Closing a small piezo motor from above is this part's whole job: it keeps the loose pieces in their holder and live silver away from the aluminium plate that slides overhead.

Measure from the centre of the holder's top, u lengthwise, w across. The holder is 56 × 31 mm with 2 mm corners. Two M2.5 screws pass through it at (−24, 0) and (24, 7).

The piezo plate lies 0.1 mm below the top, from u −18 to 18 and w −14.5 to 1.5. It carries 120 V peak to peak. Two of its leads are soldered on top and leave towards +u. Springs and their yoke lie behind it, up to w 9.5, and another spring lies off its left end. The plate overhead clears the holder by 3.4 mm, and the screw heads need 1.4 mm of that. Beyond w 13.5 it clears by only 1.9 mm. 400 a year.

This is a flat insulating sheet with nothing to carry, so it is laser-cut from 0.8 mm PET. With the 1.4 mm screw heads it uses 2.2 of the 3.4 mm overhead.

The outline follows the holder, 56 × 31 mm with 2 mm corners, and covers all three springs and the yoke. A slot 11 mm wide, from u −16 out through the right-hand edge, leaves room for the solder joints and lets these leads be soldered with the lid in place. The slot is narrower than the piezo plate: the lid overlaps it by 3 mm at the front, 2 mm at the back and 2 mm at the left end. The plate therefore cannot lift out, yet keeps its 0.1 mm of freedom. Two 2.9 mm holes pass the screws.

The part in CadQuery (millimetres):

```python
"""Motor lid. The centre of the holder's top lies at (0, 27, 10.1) here: x is u, and y is w + 27."""

import cadquery as cq

CLEAR = {2: 2.4, 2.5: 2.9, 3: 3.4, 4: 4.5, 5: 5.5, 6: 6.6}
GAP = 0.5
RAIL_W = 9
RAIL_H = 8
RAIL_Z = 9
FLOOR, CEILING = RAIL_Z - RAIL_H / 2 - GAP, RAIL_Z + RAIL_H / 2 + GAP
BAR_T = 1.5
TIP_H = 2
PIEZO = (36, 16, 4)
PIEZO_W = RAIL_W + BAR_T + TIP_H
CARRIER_L, CARRIER_W, CARRIER_TOP, LID_T = 56, (11.5, 42.5), 10.1, 0.8
MOTOR_SCREWS = [(s * 24, w) for s, w in ((-1, 27), (1, 34))]


def block(xs, ys, zs, r):
    """A box with rounded upright edges; each side is a range."""
    (x0, x1), (y0, y1), (z0, z1) = xs, ys, zs
    return (
        cq.Workplane("XY")
        .box(x1 - x0, y1 - y0, z1 - z0, centered=False)
        .edges("|Z")
        .fillet(r)
        .translate((x0, y0, z0))
    )


lid = block((-CARRIER_L / 2, CARRIER_L / 2), CARRIER_W, (CARRIER_TOP, CARRIER_TOP + LID_T), 2)
leads = block((-16, CARRIER_L), (PIEZO_W + 3, PIEZO_W + PIEZO[1] - 2), (FLOOR, CEILING), 2)  # way of the leads

result = (
    lid.cut(leads)
    .faces(">Z")
    .workplane(origin=(0, 0, 0))
    .pushPoints(MOTOR_SCREWS)
    .hole(CLEAR[2.5])
)
```
